This piece holds the objective lens of a laser focus unit and lets a fitter set the working distance by sliding the lens along the beam. Its mount has a bore 46 mm wide and 40 deep; from the mount's front face, the back of the lens sits 11 mm out at the nominal setting, and must move 8 mm either way. An M4 thumb screw presses on it from above, 12 mm inside the bore. The next unit stands 62 mm in front of the mount, and the barrel has to come out between them for cleaning. The lens is 38.1 mm across with a 3 mm edge. A separate ring retains it, with an M40 x 1 thread 4.5 mm long and, behind that, a 37.6 mm nose 3.5 mm long. The beam needs 25 mm clear. We make 60 a year.

A plain cylinder sliding in the bore gives the adjustment without a long thread. It is turned from 6061 to 45.95 mm, so it has 0.05 mm of play, and it is 50 long. At the nominal setting 27 mm lies in the bore, which limits tilt to 0.05/27, about 0.1°, and keeps the barrel well under the thumb screw. It can go 13 mm further in. To come out it needs 27 mm, and 39 mm is free in front.

The lens drops into a 38.2 mm seat, 12 deep, and rests on a ledge 2.1 mm wide around the 34 mm bore. In front, 6 mm of M40 x 1 thread ends in a 2 mm relief, so the tool runs out cleanly. A 52 x 10 mm collar surrounds the thread, where the wall would otherwise be thinnest, and serves as the grip.

Lens seat and thread are cut in one clamping in soft jaws, so that they run true to each other.

CAD program (CadQuery, mm):

```python
"""Objective barrel. Slides in its mount to set the working distance.

z = 0 is the collar's front face, 23 mm in front of the mount's front face at the nominal setting; the barrel runs from there toward -z, into the bore.
"""

import cadquery as cq

LEAD_IN = 0.4
BARREL_L = 50
BARREL_D = 45.95
BARREL_COLLAR = (52, 10)
BARREL_BORE = 34
OBJECTIVE_SEAT_D = 38.2
OBJECTIVE_SEAT = 12
LENS_THREAD = 40
LENS_THREAD_L = 6
LENS_RELIEF = (40.6, 2)

collar = cq.Workplane("XY").circle(BARREL_COLLAR[0] / 2).extrude(-BARREL_COLLAR[1])

barrel = (
    cq.Workplane("XY")
    .circle(BARREL_D / 2)
    .extrude(-BARREL_L)
    .union(collar)
    .faces("<Z or >Z")
    .edges()
    .chamfer(2 * LEAD_IN)
    .faces(">Z")
    .workplane()
    .cboreHole(BARREL_BORE, OBJECTIVE_SEAT_D, OBJECTIVE_SEAT)
    .faces(">Z")
    .workplane()
    .circle(LENS_THREAD / 2)
    .cutBlind(-LENS_THREAD_L)
    .faces(">Z")
    .workplane(offset=-LENS_THREAD_L)
    .circle(LENS_RELIEF[0] / 2)
    .cutBlind(-LENS_RELIEF[1])
)

result = barrel
```
